- Front cover of a humanoid's hip joint, below and ahead of the hip drum. It moves with the leg.
- Origin: where the roll axis (x, forward) crosses the vertical yaw axis (z up).
- Frame: a plate with its front face at x = 60 and four M3 threads at y = ±20, z = −24 and −52.
- Hip drum: 113 mm across on the roll axis, ending at x = 46. The cover swings round it from −20° to 90°.
- Back cover: meets this one at x = 0.
- Thigh shell: its top edge lies at z = −126, 124 mm wide and 144 mm long, and turns under the cover by 130°.
- Inside: a yaw drive 106 mm across, below z = −72, and a cable that bows out to x = 68.
- One design for left and right legs; 400 a year.
- It is among the first things to hit the floor in a fall.

One shape must serve both legs, so it is symmetrical about y = 0. It takes falls, and 400 a year carry a mould: PC-ABS, 2.5 mm thick.

The cover is a rounded nose in front of the drum and a skirt below it. The difficulty is the hollow nose. I let the mould's core enter from behind, through the place where the drum will turn. That passage is 115 mm across at the nose and widens toward the rear, so the core draws straight back. It also gives the drum 1 mm of air all round, and 1.3 mm at its end.

The nose reaches x = 72, so its inside stays ahead of the bowed cable. The skirt ends at z = −124, 2 mm above the thigh's edge, and follows that edge's oval.

Four wells lead M3 screws in from the front. Each has a 2 mm floor on the frame plate, and all lie along the mould's pull.

CAD program (CadQuery, mm):

```python
"""Knuckle front shell."""

import math
import cadquery as cq

WALL = 2.5  # shells
SEAM = 0.5
DRAFT, PIN_DRAFT = (math.tan(math.radians(angle)) for angle in (1, 0.6))
UPRIGHT = cq.Plane((0, 0, 0), xDir=(0, 0, 1), normal=(1, 0, 0))  # rows: z, left, right (both as -y), back, front


def section(x, y0, y1, z0, z1, above, below, parted=False):
    """The outline across x. The powers say how full each half is: 2 an ellipse, 4 nearly square. A moulded body is widest at its parting, and has draft from there."""
    slope, edges = 2 * DRAFT * parted, []
    mid = 0 if parted else (z0 + z1) / 2
    for high, fullness in ((z1 - mid, above), (z0 - mid, below)):
        fine = []
        for k in range(121):
            across, up = polar(1, 1.5 * k)
            power = 2 / fullness
            rise = high * up**power if 0 < k < 120 else 0
            fine.append(((y0 + y1) / 2 + ((y1 - y0) / 2 - slope * abs(rise)) * math.copysign(abs(across) ** power, across), mid + rise))
        run = [0]
        for a, b in zip(fine, fine[1:]):
            run.append(run[-1] + math.dist(a, b))
        points = [fine[0]]
        for k in range(1, 12):
            s = run[-1] * k / 12
            i = sum(r <= s for r in run) - 1
            t = (s - run[i]) / (run[i + 1] - run[i])
            points.append(tuple(a + (b - a) * t for a, b in zip(fine[i], fine[i + 1])))
        points.append(fine[-1])
        ways = [cq.Vector(0, -slope, math.copysign(1, way * high)) * (run[-1] / 12) for way in (1, -1)]
        edges.append(cq.Edge.makeSpline([cq.Vector(x, *p) for p in points], tangents=ways, parameters=list(range(13)), scale=False))
    return cq.Wire.assembleEdges(edges)


def even(rows):
    """Rows at even steps, on curves that pass through the given ones and never overshoot them."""
    steps = [math.hypot(b[0] - a[0], max(abs(v - u) for u, v in zip(a[1:5], b[1:5]))) for a, b in zip(rows, rows[1:])]
    rates = [[(v - u) / h for u, v in zip(a, b)] for a, b, h in zip(rows, rows[1:], steps)]
    slopes = [rates[0], *([2 * p * q / (p + q) if p * q > 0 else 0 for p, q in zip(a, b)] for a, b in zip(rates, rates[1:])), rates[-1]]
    out, count = [], min(max(round(sum(steps) / 16), 9), 24)
    for i in range(count):
        s, k = i * sum(steps) / (count - 1), 0
        while k < len(steps) - 1 and s > steps[k]:
            s, k = s - steps[k], k + 1
        t, h = s / steps[k], steps[k]
        out.append([(1 + 2 * t) * (1 - t) ** 2 * a + t * (1 - t) ** 2 * h * p + t * t * (3 - 2 * t) * b + t * t * (t - 1) * h * q for a, b, p, q in zip(rows[k], rows[k + 1], slopes[k], slopes[k + 1])])
    return out


def body(rows, wall=0.0, shut=False, at=UPRIGHT, parted=False):
    """A smooth solid through rows (along, across from, to, high from, to, fullness above, below). With wall: the room inside, which runs past an end that isn't shut."""
    rows = even(rows)
    if wall:
        near = [(rows[max(k - 1, 0)], rows[min(k + 1, len(rows) - 1)]) for k in range(len(rows))]
        rows = [[r[0], *(r[i] + wall * min(math.hypot(1, (b[i] - a[i]) / (b[0] - a[0])), 4) * (1 if i % 2 else -1) for i in range(1, 5)), *r[5:]] for r, (a, b) in zip(rows, near)]
        rows[0][0] -= 0.5
        rows[-1][0] += -wall if shut else 0.5
        if shut:
            rows[-2][0] -= wall * 0.6
    return cq.Workplane(obj=cq.Solid.makeLoft([section(*r, parted).moved(at.location) for r in rows]))


def cone(d, start, end, draft=DRAFT):
    """A rod along z that is d across at its origin and widens along its way."""
    return cq.Solid.makeCone(d / 2 + draft * start, d / 2 + draft * end, end - start, cq.Vector(0, 0, start))


def roof(z, way):
    """All that lies past a plane that has draft to both sides of its origin."""
    low, far = z - way * 400 * DRAFT, z + way * 400
    return cq.Workplane("XZ").polyline([(0, z), (400, low), (400, far), (-400, far), (-400, low)]).close().extrude(400, both=True)


def polar(r, angle):
    return r * math.cos(math.radians(angle)), r * math.sin(math.radians(angle))


RELIEF = 0.3  # the core's passage cuts so far into the nose's rear edge
HIP_R = 56.5
HIP_SPLIT = 46
HIP_FRONT = 72
KNUCKLE_ENDS = (-124, -36)
HIP_NOSE = [(HIP_SPLIT + 1, -HIP_R, HIP_R, -HIP_R, HIP_R, 2, 2), (54, -55, 55, -HIP_R, 54, 2, 2), (63, -47, 47, -59, 42, 2, 2.1), (HIP_FRONT, -26, 26, -59, 16, 2, 2.2)]
KNUCKLE = [(-126, -62, 62, -72, 72, 2.25, 2.25), (-80, -63, 63, -72, 77, 2.6, 2.25), (-34, -60, 60, -64, 75, 3.1, 2.25)]


def knuckle_skin(wall=0.0):
    nose = body(HIP_NOSE, wall, shut=True, at=cq.Plane.XY())
    return body(KNUCKLE, wall, parted=True).cut(roof(KNUCKLE_ENDS[1] - wall, 1)).union(nose)


ROLL_FACE = 48
PLATE = 12
KNUCKLE_POSTS = [(y, z) for y in (-20, 20) for z in (-24, -52)]
POST_FLOOR = 2
REACH = 100
WIDE, HOLE = 6.5, 3.4  # a screw's head and its shank

# wells take screws from outside
wells = cq.Workplane("YZ", origin=(ROLL_FACE + PLATE, 0, 0)).pushPoints(KNUCKLE_POSTS)
posts = wells.eachpoint(lambda loc: cone(WIDE + 3.6, 0, REACH, PIN_DRAFT).moved(loc), True)
pins = wells.eachpoint(lambda loc: cone(WIDE, POST_FLOOR, REACH, PIN_DRAFT).moved(loc), True)
holes = (
    cq.Workplane("YZ", origin=(ROLL_FACE + PLATE - 0.5, 0, 0))
    .pushPoints(KNUCKLE_POSTS)
    .circle(HOLE / 2)
    .extrude(POST_FLOOR + 0.5)
)

# The front half's core reaches through the hip drum's place into the nose.
way = cone(2 * (HIP_R + 1), -RELIEF, 50).moved(cq.Plane((HIP_NOSE[0][0], 0, 0), xDir=(0, 1, 0), normal=(-1, 0, 0)).location)

front = cq.Workplane("YZ", origin=(SEAM / 2, 0, 0)).rect(600, 600).extrude(300)
room = knuckle_skin(WALL).cut(posts)

result = (
    knuckle_skin()
    .intersect(front)
    .cut(roof(KNUCKLE_ENDS[0], -1))
    .cut(pins)
    .cut(holes)
    .cut(room)
    .cut(cq.Workplane(obj=way))
)
```
